- The part carries a computer, a fan and two speakers inside a robot's upright body.
- Datum: the body's centreline; heights run along the body from the floor.
- Frame: two 30 mm square tubes, centres 75 mm to each side, with M5 threads in their rear faces at heights 600 and 875.
- Computer, 105 x 105 mm, on the front side: M4 threads on a 75 mm square, centred at 705.
- Fan, 60 x 60 mm, on the rear side at 610: 3.9 mm thread-forming screws on a 50 mm square, put in from the front; it blows rearward. Its lead leaves its left flank 12 mm above centre and crosses to the computer's socket, 44 mm to the robot's left.
- Speakers, 88 mm square, on the rear side, centred 47 mm to each side at 815: M4 threads 30 mm above and below centre. Their leads leave at the centre, toward the front.
- Mass carried: 0.9 kg.
- Dry, indoors.
- 500 a year.

Every unit has a flat back and the tubes' rear faces lie in one plane, so a flat plate does the whole job. It is laser cut from 2 mm aluminium, with no bend and no thread, and needs no other step than deburring, as the speakers' leads pass through bare holes.

The plate is 180 mm wide, to the outer flanks of the tubes, and 317 mm high. Four 5.5 mm holes take the frame bolts. The units weigh only 9 N together, so 2 mm is ample between tubes 120 mm apart.

Fan, computer and speakers are screwed through 4.5 mm holes. A 56 mm opening lets the fan draw air from the computer's side. Three 10 mm holes pass the leads of fan and speakers; the fan's takes a rubber grommet, as its lead turns over the edge there. The units sit on both faces, so the whole rack can be built on the bench and bolted on from behind.

The part in CadQuery (millimetres):

```python
"""Rack plate. Carries the display computer, its fan and the speakers. Drawn lying flat: x runs to the robot's left, y is the height along the body, and z points to the front from the plate's rear face."""

import cadquery as cq

SIDES = (1, -1)  # the robot's left, then its right
CLEAR = {3: 3.4, 4: 4.5, 5: 5.5, 6: 6.6}  # ISO 273 clearance holes
UPRIGHT_X = 75
TUBE = 30
VESA = 75
SHEET = 2
RACK_BOLTS, FAN_Z, COMPUTER_Z, SPEAKER_X, SPEAKER_Z = (600, 875), 610, 705, 47, 815
FAN_LEAD = (44, FAN_Z + 12)


def corners(width, height, x=0, y=0):
    return [(x + a * width / 2, y + b * height / 2) for b in SIDES for a in SIDES]


def both(spots):
    return [(s * x, y) for s in SIDES for x, y in spots]


FAN_SCREWS, COMPUTER_SCREWS = corners(50, 50, 0, FAN_Z), corners(VESA, VESA, 0, COMPUTER_Z)
SPEAKER_SCREWS = corners(2 * SPEAKER_X, 60, 0, SPEAKER_Z)

LEAD_HOLE = 10

low, high = RACK_BOLTS[0] - 30, RACK_BOLTS[1] + 12
result = (
    cq.Workplane("XY", origin=(0, low, 0))
    .box(2 * UPRIGHT_X + TUBE, high - low, SHEET, centered=(True, False, False))
    .edges("|Z")
    .fillet(6)
    .faces(">Z")
    .workplane(origin=(0, 0, 0))
    .pushPoints(both([(UPRIGHT_X, z) for z in RACK_BOLTS]))
    .hole(CLEAR[5])
    .pushPoints(FAN_SCREWS + COMPUTER_SCREWS + SPEAKER_SCREWS)
    .hole(CLEAR[4])
    .pushPoints([(0, FAN_Z)])
    .hole(56)
    .pushPoints([FAN_LEAD, *both([(SPEAKER_X, SPEAKER_Z)])])
    .hole(LEAD_HOLE)
)
```
